- Holds the tilting head of an evaporator at any slant, by one hand screw.
- Datum: top of the lift carriage, midway between its guide rods; y rearward.
- Pivot: steel, 39.94 mm, running front to back at z 47. Its shoulder is at y −37 and a stop plate at y 17.4.
- Carriage: M6 bolts from below at x ±16, y 0; a gas spring's M6 end at (0, 0).
- Hand screw: M8, crosswise at z 96, entering from the right. Its 12 mm shoulder presses at x 14. A hand torque of 2 N·m gives 2 / (0.2 × 0.008) = 1,250 N.
- Guide rods at x ±48, with 24 mm washers on top, rise past the clamp as the head goes down.
- The plate's horns stop against an M5 screw 31 mm below the pivot axis, at the back.
- To hold: 4 N·m about the pivot.
- 2,000 a year.

A slit collar grips the pivot all round and needs only one screw. Its profile is constant from front to back, so it is extruded in 6061, sawn, faced and bored to 40 mm.

With 1,250 N across the slit and a friction of 0.15, it holds 2 × 0.15 × 1,250 × 0.02 = 7.5 N·m against the 4 N·m asked. The 3 mm slit runs from the bore up between two ears. The left ear is threaded M8 and the right one has an 8.5 mm hole, so the screw draws them together.

The screw sits 24 mm in front of the rods' line. At mid-length of the clamp it would run into the right-hand rod when the head is down.

The collar is 54 mm long, which leaves the pivot 0.4 mm of end play. At 52 mm wide it stays 10 mm clear of the washers on each side. The solid foot takes three M6 threads, 15 mm deep, and the back face the stop's M5 thread.

CAD program (build123d, mm):

```python
"""Pivot clamp. The origin is on the pivot's axis; the brief's datum lies at (0, 221, -47)."""

from math import radians, tan
from build123d import *

ROD_Y = 221
CARRIAGE_Z = 335
CARRIAGE_H = 70
BOLT_X = 16
ROD_TOP = CARRIAGE_Z + CARRIAGE_H
PIVOT_Z = 452
KNOB_Y = 197
KNOB_Z = 501
PIVOT_D = 40
CLAMP_Y = 184
CLAMP_L = 54
EAR_X = 14
SLIT = 3
STOP_R = 31
TO_X = Rot(Y=90)
TO_Y = Rot(X=-90)
FROM_Y = Rot(X=90)
KNOB = Pos(0, KNOB_Y, KNOB_Z) * TO_X
HERE = Location()
CUT = Mode.SUBTRACT


def outline(points):
    """A face through points (x, y). Two more numbers: reached by an arc through them. One more: the corner's radius."""
    with BuildSketch() as sketch:
        with BuildLine():
            for a, b in zip(points[-1:] + points, points):
                if len(b) > 3:
                    ThreePointArc(a[:2], b[2:4], b[:2])
                else:
                    Line(a[:2], b[:2])
        make_face()
        for p in points:
            if len(p) % 2:
                fillet(sketch.vertices().sort_by_distance((*p[:2], 0))[0], p[-1])
    return sketch.face()


def turned(points, at=HERE, mode=Mode.ADD):
    """Revolves a section of (radius, height)."""
    add(at * Solid.revolve(Plane.XZ * outline(points), 360, Axis.Z), mode=mode)


def rod(d, start, end, at=HERE, mode=Mode.ADD, draft=0):
    """A round boss or hole, d across at its start and narrowing by the draft."""
    turned([(0, start), (d / 2, start), (d / 2 - abs(end - start) * tan(radians(draft)), end), (0, end)], at, mode)


def prism(face, start, end, at=HERE, mode=Mode.ADD, draft=0):
    """Extrudes a face from one height to another, narrowing by the draft."""
    way = (0, 0, abs(end - start))
    solid = Solid.extrude_taper(face, way, draft) if draft else Solid.extrude(face, way)
    add(at * Pos(Z=start) * (solid if end > start else solid.mirror(Plane.XY)), mode=mode)


def oblong(w, h, r=0, x=0, y=0):
    return outline([(x + i * w / 2, y + j * h / 2, r)[:3 if r else 2] for i, j in ((-1, -1), (1, -1), (1, 1), (-1, 1))])


CARRIAGE_BOLTS = [(-BOLT_X, ROD_Y), (BOLT_X, ROD_Y)]


def clamp_section(bore=PIVOT_D):
    """The collar that holds the pivot, about the pivot's axis."""
    foot, top = ROD_TOP - PIVOT_Z, KNOB_Z - PIVOT_Z + 10
    half = [(26, foot, 2), (26, 13, 10), (EAR_X, 35, 10), (EAR_X, top, 3)]
    with BuildSketch() as s:
        add(outline([(0, foot)] + half + [(0, top)]))
        mirror(about=Plane.YZ)
        Circle(bore / 2, mode=CUT)
    return s.face()


foot = ROD_TOP - PIVOT_Z
with BuildPart() as p:
    prism(clamp_section(), -CLAMP_Y - CLAMP_L, -CLAMP_Y, FROM_Y)
    prism(oblong(SLIT, CLAMP_L, y=CLAMP_Y + CLAMP_L / 2), 0, 60, mode=CUT)
    rod(8, -EAR_X, 0, Pos(Z=-PIVOT_Z) * KNOB, CUT)
    rod(8.5, 0, EAR_X, Pos(Z=-PIVOT_Z) * KNOB, CUT)
    with Locations(*CARRIAGE_BOLTS, (0, ROD_Y)):
        rod(6, foot, foot + 15, mode=CUT)
    rod(5, CLAMP_Y + CLAMP_L - 8, CLAMP_Y + CLAMP_L, Pos(Z=-STOP_R) * TO_Y, CUT)

result = p.part
```
